- Purpose: to hold a 170 g laser scanner level, at the height of a viewing slot round a mobile robot.
- Datum: the scanner's axis on the upper face of a steel chassis plate; y rearward.
- Scanner: 70 mm round base, 16 mm above the plate, with four M3 threads 7 mm deep on a 40 mm square. Its lead drops through the plate 22 mm behind the axis.
- Plate: M4 threads at x = ±55, y = -14.
- A camera's bracket lies on the plate underneath. It is 68 mm wide, reaches back to y = -18, and is 4.2 mm high with its screws.
- A fixed cover begins at the axis and runs rearward, 23 mm above the plate, with a half-round notch for the scanner. A technician must take the scanner out forward without lifting that cover.
- Ahead of the axis a removable cover closes the space; it is taken off first. A deck lies 70 mm above the plate.
- Vibration from tiled floors; dry.
- 1,000 a year.

The mount has to bridge another bracket and lift the scanner 16 mm. A top-hat section in 2 mm steel does both: laser-cut, four bends, no welding.

The hat is 84 mm wide outside, which leaves 80 mm between its legs for the 68 mm camera bracket. It is 72 mm deep, so the 70 mm scanner base rests on it fully.

Each foot runs outward to 63 mm from the axis and takes one M4 screw. Both screws lie 14 mm ahead of the axis, in front of the fixed cover, where the short arm of a key reaches them from above, under the deck. Once they are out, mount and scanner slide forward together under the cover's edge.

M3 × 8 screws come up through four 3.4 mm holes and enter the scanner by 6 mm, inside its 7 mm threads. A 14 mm hole between the rear two passes the lead. The part is tumbled to take off sharp edges near the lead, then zinc-plated.

The model, in build123d:

```python
"""Scanner mount. Both screws lie ahead of the fixed cover, and it slides out forward with the scanner."""

from build123d import *

CLEAR = {3: 3.4, 4: 4.5, 5: 5.5, 6: 6.6, 8: 9}  # clearance holes
SHEET = 2
PLATE_T = 4
TOP_Z = 184
TOP_TOP = TOP_Z + PLATE_T
SCANNER_Z = 204
SCANNER_HOLES = 40
SCANNER_LEAD = 22
SCANNER_MOUNT = (84, 72, 22)
SCANNER_SCREW = (55, -14)


def both_sides(*spots):
    return [(sx * x, *rest) for x, *rest in spots for sx in (1, -1)]


def folded(points, t, width, plane=Plane.YZ):
    """Sheet of thickness t bent along a middle line, with an inside radius of t, centred on the plane."""
    with BuildPart() as sheet:
        with BuildSketch(plane):
            with BuildLine():
                FilletPolyline(*points, radius=1.5 * t)
            trace(line_width=t)
        extrude(amount=width / 2, both=True)
    return sheet.part


x, z = (SCANNER_MOUNT[0] - SHEET) / 2, SCANNER_Z - TOP_TOP - SHEET / 2
with BuildPart() as mount:
    add(folded([(-x - SCANNER_MOUNT[2], SHEET / 2), (-x, SHEET / 2), (-x, z), (x, z), (x, SHEET / 2), (x + SCANNER_MOUNT[2], SHEET / 2)], SHEET, SCANNER_MOUNT[1], Plane.XZ))
    with Locations(both_sides(SCANNER_SCREW)):
        Hole(CLEAR[4] / 2)
    with GridLocations(SCANNER_HOLES, SCANNER_HOLES, 2, 2):
        Hole(CLEAR[3] / 2)
    with Locations((0, SCANNER_LEAD)):
        Hole(7)  # for the scanner's lead

result = mount.part
```
